Design the moving member of a servo cylinder that must give 16.6 kN both ways at 210 bar in a 51 mm bore, over 75 mm each way. Taking the piston's middle at mid stroke as datum, bronze bushes start 91 mm either side; each has a 50 mm pocket, 24 mm deep, that must brake the piston, and then a 40 mm bearing. The front wiper ends at 168 mm and the rear rod seal at 153 mm. A ball stud with an M20 × 1.5 thread, 26 mm long, seats 255 mm in front and is tightened to 70 kN while the rod is held. From behind, a fixed 10 mm measuring probe reaches to 115 mm from the datum, and its ring magnet, 25.4 mm across and 13 mm long with its non-magnetic spacer, rides on this part. Hard stops load it with 35 kN; 60 are made a year.

Equal force both ways calls for equal areas, so a 39.92 mm rod leaves the piston on both sides: 16.6 kN at 21 MPa needs 791 mm². I turn rod and piston from one bar of stainless 420, which leaves no joint to loosen. The running surfaces are hardened, ground and hard chromed.

The piston is a 14 mm land of 50.76 mm with one seal groove. Noses of 49.94 mm reach 40 mm each way. They enter the bush pockets with 0.06 mm of play and throttle the last 24 mm.

The length is 490 mm. Fully forward, the rear end still passes through its seal. Fully back, the 34 mm spanner flats stay 1 mm outside the wiper.

A 20 mm bore, 198 mm deep, clears the probe's tip by 3 mm when retracted, and its mouth is widened for the magnet. The spacer goes in first, as 420 is magnetic. At the flats, the stud's 70 kN compresses a section of about 854 mm², to 82 MPa.

The model, in CadQuery:

```python
"""Piston rod."""

import math
import cadquery as cq

LEG_LENGTH = 804
LEAD_IN = 0.5
HEAD_SHOULDER = 72
STUD_THREAD = 20
STUD_PITCH = 1.5
STUD_L = 26
PISTON_AT, BORE, PISTON_L, PISTON_LAND, PISTON_PLAY, PISTON_GROOVE = 477, 51, 80, 14, 0.24, (43, 4)
CUSHION_D = 50
CUSHION_PLAY = 0.06
ROD_D, ROD_PLAY, ROD_L, ROD_FLATS = 40, 0.08, 490, (34, 11)  # the chrome takes half of the play
ROD_FRONT = LEG_LENGTH - HEAD_SHOULDER - PISTON_AT
PROBE_BORE, MAGNET = (20, 198), (25.4, 13.5, 13)
BOTH = (1, -1)


def tan(degrees):
    return math.tan(math.radians(degrees))


def turned(points):
    """A closed outline of (radius, z), revolved about the rod's axis."""
    return cq.Workplane("XZ").polyline(points).close().revolve(360, (0, 0, 0), (0, 1, 0))


ROD_R, PISTON_R, ROD_REAR = (ROD_D - ROD_PLAY) / 2, (BORE - PISTON_PLAY) / 2, ROD_FRONT - ROD_L
NOSE_R = (CUSHION_D - CUSHION_PLAY) / 2
THREAD_DEPTH = math.ceil(STUD_L + 1.5 * STUD_PITCH)
TAP_DRILL = round(STUD_THREAD - STUD_PITCH + 0.01, 1), THREAD_DEPTH + math.ceil(2 * STUD_PITCH)
MAGNET_SEAT = MAGNET[0] + 0.1


def rod_half(end, s):
    """From one end of the rod, over the cushion's nose, to the edge of the piston's land."""
    nose = [(NOSE_R - LEAD_IN, s * PISTON_L / 2), (NOSE_R, s * (PISTON_L / 2 - LEAD_IN)), (NOSE_R, s * PISTON_LAND / 2)]
    return [(ROD_R - 1, end), (ROD_R, end - s * 2), (ROD_R, s * PISTON_L / 2), *nose, (PISTON_R, s * (PISTON_LAND / 2 - 1))]


rod = turned([(0, ROD_FRONT), *rod_half(ROD_FRONT, 1), *rod_half(ROD_REAR, -1)[::-1], (0, ROD_REAR)])

piston_groove = (
    cq.Workplane("XY", origin=(0, 0, -PISTON_GROOVE[1] / 2))
    .circle(BORE / 2)
    .circle(PISTON_GROOVE[0] / 2)
    .extrude(PISTON_GROOVE[1])
)

# a thread is drawn at its major diameter
stud_hole = turned([
    (0, ROD_FRONT),
    (STUD_THREAD / 2, ROD_FRONT),
    (STUD_THREAD / 2, ROD_FRONT - THREAD_DEPTH),
    (TAP_DRILL[0] / 2, ROD_FRONT - THREAD_DEPTH),
    (TAP_DRILL[0] / 2, ROD_FRONT - TAP_DRILL[1]),
    (0, ROD_FRONT - TAP_DRILL[1] - TAP_DRILL[0] / 2 / tan(59)),
])

probe_hole = turned([
    (0, ROD_REAR),
    (MAGNET_SEAT / 2, ROD_REAR),
    (MAGNET_SEAT / 2, ROD_REAR + MAGNET[2]),
    (PROBE_BORE[0] / 2, ROD_REAR + MAGNET[2]),
    (PROBE_BORE[0] / 2, ROD_REAR + PROBE_BORE[1]),
    (0, ROD_REAR + PROBE_BORE[1] + PROBE_BORE[0] / 2 / tan(59)),
])

flats = (
    cq.Workplane("XY", origin=(0, 0, ROD_FRONT))
    .pushPoints([(0, s * (ROD_FLATS[0] + ROD_D) / 2) for s in BOTH])
    .rect(ROD_D, ROD_D)
    .extrude(-ROD_FLATS[1])
)

result = rod.cut(piston_groove).cut(stud_hole).cut(probe_hole).cut(flats)
```
